A pool robot's brush rollers are tubes driven by a toothed track at each end. Design the wheel that joins tube, track and bearing. Datum: the tube's end face, outwards along its axis, in mm.

- Tube: 56 outside, 50 bore, with a notch in its end 8.4 wide and 12 deep, round at the bottom. The end is bevelled 0.5 inside, and tapers outside to 52 over the last 5.
- Track: from 1 to 28 out; band 3.5 thick with the pitch line in its middle; pitch 11.5; teeth 3.2 high, 5.2 wide at the root, 3.4 at the tip. A collar on the tube guides its inner edge.
- 800 track teeth pass a minute, and the roller must turn at about 44 rpm.
- Bearing bush: 18 outside, 14 long, its flange 1.8 thick with the underside at 29; two keys 3 wide and 4 deep, 22.6 across both.
- A fixed rail stands at 31.5.
- Peak track pull 205 N, all of it on one wheel if the roller jams.
- The tube must flood and drain through the wheel.
- 120,000 a year, in chlorinated water.

Eight hundred teeth a minute at 44 rpm call for 18 teeth, and so a pitch radius of 32.9 mm. The grooves leave at least 0.4 mm round the track's teeth. A flange at the outer end stands 1 mm above the band's back and keeps the track on; the collar does this on the other side.

A jammed roller puts 205 x 0.0329 = 6.7 N m on the wheel. A key 7.9 mm wide and 7.5 mm long takes it in the tube's notch, at about 255 N and some 4 MPa in shear. A 20 mm spigot, 0.4 mm under the bore, keeps the wheel square to the tube. Nothing locks it lengthwise, because the rail stands 1.5 mm beyond its 30 mm width, and only 0.7 mm beyond the bush's flange.

Inside, six spokes join the rim to a hub with the bush's seat and slots for its keys. Six 7 mm holes through the web let water in and out. Acetal is tough and takes no harm from wet running, and injection moulding forms teeth, key and hub in one shot. Free chlorine does attack acetal slowly, so order a copolymer grade that its maker rates for chlorinated water.

The model, in build123d:

```python
"""Track wheel."""

from math import hypot, pi, radians, tan
from build123d import *

DRAFT = 0.6
WALL = 2.5
CORNER_R, ROOT_R, SEAT_R = 1.25, 0.7, 0.4  # inside corners: between walls, at the roots of ribs and bosses, and where another piece seats
TUBE_D = 56
TUBE_WALL = 3
NOTCH_W, NOTCH_L, KEY_PLAY = 8.4, 12, 0.5
BUSH_D = 18
BUSH_SINK = 1
BUSH_KEY = 3
BAND = 3.5
PITCH = 11.5
WHEEL_TEETH = 18
TOOTH_H, TOOTH_ROOT, TOOTH_TIP, TOOTH_PLAY = 3.2, 5.4, 3.4, 0.4
WHEEL_R = WHEEL_TEETH * PITCH / (2 * pi)
WHEEL_W = 30
FLANGE_T = 2
SPIGOT_L, SPIGOT_PLAY, SPOKES = 20, 0.4, 6
FLOOD_D, FLOOD_R = 7, 17  # holes by which the roller fills and drains
RUNNING_PLAY = 0.3
ON_BASE = (Align.CENTER, Align.CENTER, Align.MIN)
ON_TOP = (Align.CENTER, Align.CENTER, Align.MAX)
CUT = Mode.SUBTRACT


def lean(height, draft=DRAFT):
    return abs(height) * tan(radians(draft))


def boss(d, height, mode=Mode.ADD, draft=DRAFT):
    """A drafted round, d across where it starts; a negative height hangs down."""
    tip = d / 2 - lean(height, draft)
    if height > 0:
        Cone(d / 2, tip, height, align=ON_BASE, mode=mode)
    else:
        Cone(tip, d / 2, -height, align=ON_TOP, mode=mode)


def outline(*points, on=Plane.XZ):
    if sum(a[0] * b[1] - a[1] * b[0] for a, b in zip(points, (*points[1:], points[0]))) < 0:
        points = points[::-1]
    with BuildSketch(on) as sketch:
        Polygon(*points, align=None)
    return sketch.sketch


def rectangle(width, length, z, r=0, at=((0, 0),), on=Plane.XY):
    with BuildSketch(on.offset(z)) as sketch:
        with Locations(*at):
            RectangleRounded(width, length, r) if r else Rectangle(width, length)
    return sketch.sketch


def round_corners(builder, r, where=lambda middle: True, room=False):
    """Rounds the sharp inside corners that a piece has so far, or that a room will leave in it; where picks them by their middles."""
    sides, corners = {}, []
    for face in builder.faces():
        for edge in face.edges():
            sides.setdefault(edge, []).append((face, edge))
    for (first, edge), (second, _) in (pair for pair in sides.values() if len(pair) == 2):
        middle = edge @ 0.5
        if where(middle) and (1 if room else -1) * first.normal_at(middle).cross(second.normal_at(middle)).dot(edge % 0.5) > 0.5:
            corners.append(edge)
    fillet(corners, r)


def cut_teeth(pitch_r, count, z0, z1):
    """Grooves for the track's teeth; they widen toward z0 with the draft."""
    def groove(z):
        grow = TOOTH_PLAY + lean(z1 - z)
        floor = pitch_r - BAND / 2 - TOOTH_H - grow
        with BuildSketch(Plane.XY.offset(z)) as sketch:
            Polygon((floor, -TOOTH_TIP / 2 - grow), (pitch_r, -TOOTH_ROOT / 2 - 0.6 - grow), (pitch_r, TOOTH_ROOT / 2 + 0.6 + grow), (floor, TOOTH_TIP / 2 + grow), align=None)
            fillet(sketch.vertices().group_by(Axis.X)[0], ROOT_R + grow - TOOTH_PLAY)
        return sketch.sketch

    gap = loft([groove(z0), groove(z1)], ruled=True, mode=Mode.PRIVATE)
    with PolarLocations(0, count):
        add(gap, mode=CUT)


tip, bore, face = WHEEL_R - BAND / 2, TUBE_D / 2 - TUBE_WALL, WHEEL_W - FLANGE_T + 0.4
spigot, seat, hub, turn = bore - SPIGOT_PLAY / 2, BUSH_D / 2 + 0.1, WHEEL_W - BUSH_SINK, Rot(0, 0, 180 / WHEEL_TEETH)
with BuildPart() as wheel:
    revolve(outline((0, 0), (tip - lean(face), 0), (tip, face), (tip + BAND + 1, face), (tip + BAND + 1, WHEEL_W), (0, WHEEL_W)), Axis.Z)
    revolve(outline((spigot - 2.6, 0), (spigot, 0), (spigot - lean(SPIGOT_L), 1 - SPIGOT_L), (spigot - 0.9, -SPIGOT_L), (spigot - 2.3, -SPIGOT_L)), Axis.Z)
    revolve(outline((seat + 2.8, WALL), (bore - 0.3, WALL), (bore, WHEEL_W), (0, WHEEL_W), (0, hub), (seat + 2.5, hub)), Axis.Z, mode=CUT)
    revolve(outline((0, WALL), (seat - lean(hub - WALL), WALL), (seat, hub - 0.5), (seat + 0.5, hub), (0, hub)), Axis.Z, mode=CUT)
    round_corners(wheel, ROOT_R, lambda p: p.Z < 1 and hypot(p.X, p.Y) > spigot - 1)
    round_corners(wheel, CORNER_R, lambda p: p.Z < WALL + 1)
    with BuildPart():
        for k in range(SPOKES):
            extrude(rectangle(bore - seat, 2.2, WALL, 0, [((bore + seat) / 2 + 1, 0)]).moved(turn * Rot(0, 0, 360 * k / SPOKES)), WHEEL_W - 6, taper=DRAFT)
    round_corners(wheel, ROOT_R, lambda p: p.Z < face - 1)
    cut_teeth(WHEEL_R, WHEEL_TEETH, 0, face)
    round_corners(wheel, SEAT_R)
    extrude(rectangle(TUBE_WALL + 1, NOTCH_W - KEY_PLAY, 0, 0, [(bore + 0.3, 0)]).moved(turn), NOTCH_W / 2 - NOTCH_L + 0.3, taper=DRAFT)
    with BuildPart(mode=CUT):
        extrude(rectangle(BUSH_KEY + RUNNING_PLAY, BUSH_D + 7, hub).moved(turn), -BUSH_KEY - 1.5, taper=DRAFT)
        with Locations(turn):
            with PolarLocations(FLOOD_R, SPOKES, 180 / SPOKES):
                boss(FLOOD_D, WALL, draft=1)

result = wheel.part
```
